This shaft carries a robot's gripper and turns it by 90 degrees. Heights count from the lower face of its lower bearing. That bearing has a 10 mm bore and spans 0 to 6 mm; the upper has a 12 mm bore and spans 25.4 to 31.4 mm. A module 1 rack with 20 degree flanks drives it at 15 mm height, with its pitch line 9 mm from the shaft's axis and 13 mm of tooth width. The gripper's 10 mm socket covers -2.5 to -17.5 mm, with an M5 set screw at -10. The turn runs clockwise seen from above: at its start the set screw is on the rack's side, and halfway through, the gap at the rack's middle faces the shaft. The shaft goes in from above through a 22.5 mm bore. A sideways pull of 132 N acts at -154.5 mm, torque is 1.1 N m, and 300 are made a year.

Bending decides the material. The pull acts 157.5 mm below the lower bearing's middle and gives 20.8 N m. In the 10 mm journal that is 20,800/98 = 212 MPa in every cycle, so the shaft is of 42CrMo4.

A pitch radius of 9 mm means 18 teeth. They are 16 mm wide, which covers the rack, and 20 mm over the tips, which passes the 22.5 mm bore.

Necks of 12.6 mm below and 14.8 mm above the teeth seat the bearings' inner rings. Both are thinner than the 15.5 mm root circle, so a hob can run out at either end.

The lower end is 9.98 mm thick to slide into the socket. A flat 7 mm high, 4 mm from the axis, takes the set screw, so the gripper always goes on at the same angle. The shaft is turned, then hobbed, and the flat is milled last.

The part in CadQuery (millimetres):

```python
"""Pinion shaft. A tooth points to +x. The lower bearing's lower face, from which the heights count, is at z = -209.5."""

import math
import cadquery as cq

WRIST_RANGE = 90
WRIST_DECK = -176.5
WRIST_FOOT = -211
MODULE = 1
TEETH = 18
RACK_Z = -194.5
PITCH_R = MODULE * TEETH / 2
WRIST_BEARING_W = 6
WRIST_SPRING = 1.6
UPPER_BEARING_Z, LOWER_BEARING_Z = WRIST_DECK - WRIST_SPRING - WRIST_BEARING_W, WRIST_FOOT + 1.5
SET_SCREW_Z, SHAFT_END, SHAFT_FLAT = -219.5, -226, 4


def turned_by(point, degrees):
    c, s = math.cos(math.radians(degrees)), math.sin(math.radians(degrees))
    return point[0] * c - point[1] * s, point[0] * s + point[1] * c


PINION_TEETH, PINION_TOP = (RACK_Z - 8, RACK_Z + 8), UPPER_BEARING_Z + WRIST_BEARING_W + 0.3
PINION_SHAFT = [(0, SHAFT_END), (4.49, SHAFT_END), (4.99, SHAFT_END + 0.5), (4.99, LOWER_BEARING_Z - 1), (5, LOWER_BEARING_Z), (5, LOWER_BEARING_Z + WRIST_BEARING_W),
                (6.3, LOWER_BEARING_Z + WRIST_BEARING_W), (6.3, PINION_TEETH[0]), (PITCH_R + MODULE, PINION_TEETH[0]), (PITCH_R + MODULE, PINION_TEETH[1]), (7.4, PINION_TEETH[1]), (7.4, UPPER_BEARING_Z), (6, UPPER_BEARING_Z),
                (6, PINION_TOP - 0.5), (5.5, PINION_TOP), (0, PINION_TOP)]
PINION_PHASE = -90 + WRIST_RANGE / 2  # the shaft's angle at the start of its turn, with the rack toward -y; halfway through, the +x tooth stands in the rack's middle gap


def tooth_gap():
    """One involute gap of the pinion, about +x."""
    base, root, tip = PITCH_R * math.cos(math.radians(20)), PITCH_R - 1.25 * MODULE, PITCH_R + 1.2 * MODULE
    involute = lambda r: math.tan(math.acos(min(base / r, 1))) - math.acos(min(base / r, 1))
    side = [turned_by((r, 0), math.degrees(math.pi / 2 / TEETH + involute(r) - involute(PITCH_R))) for r in (base, base + 0.2, PITCH_R, PITCH_R + 0.6, tip)]
    other_side = [(x, -y) for x, y in reversed(side)]
    foot = tuple(c * root / base for c in side[0])
    return (
        cq.Workplane("XY", origin=(0, 0, PINION_TEETH[0]))
        .moveTo(*side[0])
        .spline(side[1:], includeCurrent=True)
        .lineTo(*other_side[0])
        .spline(other_side[1:], includeCurrent=True)
        .lineTo(foot[0], -foot[1])
        .lineTo(*foot)
        .close()
        .extrude(PINION_TEETH[1] - PINION_TEETH[0])
    )


gap = tooth_gap()
shaft = cq.Workplane("XZ").polyline(PINION_SHAFT).close().revolve(360, (0, 0), (0, 1))
for i in range(TEETH):
    shaft = shaft.cut(gap.rotate((0, 0, 0), (0, 0, 1), (i + 0.5) * 360 / TEETH))

flat = (
    cq.Workplane("XY", origin=(SHAFT_FLAT, 0, SET_SCREW_Z))
    .box(6 - SHAFT_FLAT, 10, 7, centered=(False, True, True))
    .rotate((0, 0, 0), (0, 0, 1), -90 - PINION_PHASE)
)

result = shaft.cut(flat)
```
